Four uprights hold the top plate of a robot's cabinet 422 mm above the base plate. An M8 screw on the upright's axis comes through each plate and reaches 17 mm into the foot and 15 mm into the head. Measured from the foot, M5 screws fix an equipment shelf at 192 mm, front panel brackets at 107 and 292 mm, and a rear door at 52 and 382 mm, on different faces and with some height to adjust. An arm on the top plate can twist it with 113 N m, which is about 120 N sideways on each upright, and tilt it with about 280 N along the upright. Dry indoor air; 400 a year.

Fixings at five heights and on several faces, with adjustment, point to a slotted profile: a nut slides in the slot and no side hole has to be drilled. A square tube would need threaded inserts in each face, and its ends would need plugs for the M8 screws.

I take the 30 x 30 mm section with slot 8 in aluminium. Its second moment of area is about 40,000 mm⁴. Even if only one end held it, 120 N over 422 mm would give 51 N m, or 19 MPa, which is low for 6063-T6.

The post is sawn to 422 mm, and its core hole is tapped M8 for 20 mm at both ends, deeper than either screw reaches. All four are alike, so they can't be mixed up. The sawn length sets how level the top plate lies, so they should be cut against one stop.

CAD program (OpenSCAD, mm):

```openscad
// Cabinet post.

$fn = 96;

TAP_DRILL_8 = 6.8;
PLATE = 8;
UPPER_Z = 260;
UPPER_TOP = UPPER_Z + PLATE;
POST = 30;
POST_THREAD = 20;
TOP_Z = 690;

eps = 0.01;

module post_section() {
    half = [[15 + eps, 4], [12.8, 4], [12.8, 7.5], [10, 7.5], [6, 3.5]];  // slot 8
    other_half = [for (i = [len(half) - 1 : -1 : 0]) [half[i][0], -half[i][1]]];

    difference() {
        offset(r = 2) square(POST - 2 * 2, center = true);
        circle(d = TAP_DRILL_8);
        for (a = [0 : 90 : 270])
            rotate(a) polygon(concat(half, other_half));
    }
}

length = TOP_Z - UPPER_TOP;

difference() {
    linear_extrude(length) post_section();
    for (z = [length - POST_THREAD, -eps])
        translate([0, 0, z]) cylinder(d = 8, h = POST_THREAD + eps);
}
```
